- Four motor leads pass through the middle of a hollow reducer at the root of a robot's forearm. This part keeps them off the reducer's fast inner sleeve.
- Datum: front face of the slow output hub, which it is fixed to and turns with.
- Hub: 29 mm bore, 14.5 mm deep, three M3 threads on a 38 mm circle. A ring of screw heads leaves 50 mm free across.
- Behind the hub, from 15.5 mm deep, the sleeve and its pulley also have a 29 mm bore and turn at about 4,900 rpm. The last opening ends 86 mm deep.
- The leads are drawn through with plugs on, 21 mm over their corners.
- Leads may press on the far end with 50 N.
- 400 needed each year.

Between a 21 mm plug and a 29 mm spinning bore there are 4 mm a side to share. I give the tube a 24 mm bore and 27 mm outside: 1.5 mm for the plug, 1.5 mm of wall, and 1 mm of air to the sleeve. It reaches 86 mm deep, flush with the last opening, so the leads never touch the fast sleeve or its pulley. The only edge that moves past them is the tube's own far rim, which turns slowly with the hub.

The first 12 mm are 28.96 mm across and centre it in the hub, ending before the sleeve starts. A 48 mm flange, 3 mm thick, fits inside the ring of screw heads and takes three M3 screws. It holds the long tube square. A 50 N push at the far end bends it only about 0.01 mm.

It is turned from 6061 bar in one piece and drilled. Both ends of the bore are chamfered 0.5 mm, because the leads slide over them during assembly.

CAD program (build123d, mm):

```python
"""Roll guard tube."""

import math
from collections import namedtuple
from build123d import *

LEAD_IN = 0.5
PLAY = 0.04
PITCH = {3: 0.5, 4: 0.7, 5: 0.8, 6: 1, 8: 1.25, 10: 1.5, 12: 1.5, 16: 2, 20: 1.5}  # M12 and M20 are the fine threads of glands and plugs
CLEAR = {3: 3.4, 4: 4.5, 5: 5.5, 6: 6.6, 8: 9, 10: 11, 16: 18}
UP = (Align.CENTER, Align.CENTER, Align.MIN)
DOWN = (Align.CENTER, Align.CENTER, Align.MAX)


def polar(r, angle, centre=(0, 0)):
    return centre[0] + r * math.cos(math.radians(angle)), centre[1] + r * math.sin(math.radians(angle))


def ring(pcd, count, start=0, centre=(0, 0)):
    return [polar(pcd / 2, start + 360 * k / count, centre) for k in range(count)]


def facing(way, level, spots=((0, 0),)):
    """Places on a face that looks along way, at that level; spots are the other two coordinates. Their z points out of the work."""
    k = "XYZ".index(way[1])
    normal = tuple(int(way[0] + "1") * (i == k) for i in range(3))
    return [Plane((*s[:k], level, *s[k:]), (0, 1, 0) if k == 0 else (1, 0, 0), normal).location for s in spots]


Cut = namedtuple("Cut", "kind places size depth cored", defaults=[0])
Turned = namedtuple("Turned", "start outside inside")
ROLL_BORE = 29
ROLL_GUARD_SPOTS = ring(38, 3, 60)
ROLL_GUARD_T = 3
ROLL_GUARD = Turned(-86, [(ROLL_BORE - 2, -12), (ROLL_BORE - PLAY, 0), (48, ROLL_GUARD_T)], [(24, ROLL_GUARD_T)])
ROLL_GUARD_CUTS = [Cut("drill", facing("+Z", ROLL_GUARD_T, ROLL_GUARD_SPOTS), CLEAR[3], ROLL_GUARD_T + 1)]


def rounded(corners):
    """A polygon whose corners (u, v) may have a radius as a third number."""
    with BuildSketch() as sketch:
        Polygon(*[c[:2] for c in corners], align=None)
        for corner in corners:
            if len(corner) > 2:
                fillet(sketch.vertices().sort_by_distance(corner[:2])[0], corner[2])
    return sketch.sketch


def spun(corners, place=Location()):
    """A body of revolution from corners (r, z), about the z of its place."""
    with BuildPart() as part:
        revolve(Plane.XZ * rounded(corners), Axis.Z)
    return place * part.part


def step_line(start, steps, sign):
    """(r, z) along the steps of a turned piece, with a lead-in on each edge; sign is 1 outside and -1 inside."""
    points, radii = [], [d / 2 for d, _ in steps]
    for k, (r, z0, z1) in enumerate(zip(radii, [start] + [z for _, z in steps], [z for _, z in steps])):
        drop = [sign * (r - radii[i]) if 0 <= i < len(steps) else 1 for i in (k - 1, k + 1)]
        first, last = [min(LEAD_IN, max(d, 0) / 2) for d in drop]
        points += [(r - sign * first, z0), (r, z0 + first)] if first else [(r, z0)]
        points += [(r, z1 - last), (r - sign * last, z1)] if last else [(r, z1)]
    return points


def turned(start, outside, inside=()):
    bore = step_line(start, inside, -1) if inside else [(0, start), (0, outside[-1][1])]
    return spun(step_line(start, outside, 1) + bore[::-1])


def tap_drill(d):
    return round(d - PITCH[d] + 0.01, 1)


def cutter(cut):
    with BuildPart() as part:
        if cut.kind == "flat":
            with BuildSketch():
                RectangleRounded(*cut.size)
            extrude(amount=cut.depth)
        elif cut.kind == "slot":
            with BuildSketch():
                SlotOverall(*cut.size, rotation=90)
            extrude(amount=cut.depth)
        elif cut.kind in ("seat", "spot"):
            Cylinder(cut.size / 2, cut.depth, align=UP)
        elif cut.kind == "bore":
            add(spun([(0, 0), (cut.size / 2, 0), (cut.size / 2, cut.depth - LEAD_IN), (cut.size / 2 + LEAD_IN + 0.5, cut.depth + 0.5),
                (0, cut.depth + 0.5)]))
        else:
            Cylinder(cut.size / 2, cut.depth, align=DOWN)
            if cut.kind == "tap":
                Cylinder(tap_drill(cut.size) / 2, cut.depth + 2 * PITCH[cut.size], align=DOWN)
            if cut.kind == "ream":
                Cylinder(cut.size / 2 - 0.1, cut.depth + 1, align=DOWN)
    return part.part


def machine(cuts):
    """Takes the machined features out of the part that is being built."""
    for cut in cuts:
        tool = cutter(cut)
        add([place * tool for place in cut.places], mode=Mode.SUBTRACT)


shape = ROLL_GUARD
cuts = ROLL_GUARD_CUTS

with BuildPart() as part:
    add(turned(*shape))
    machine(cuts)

result = part.part
```
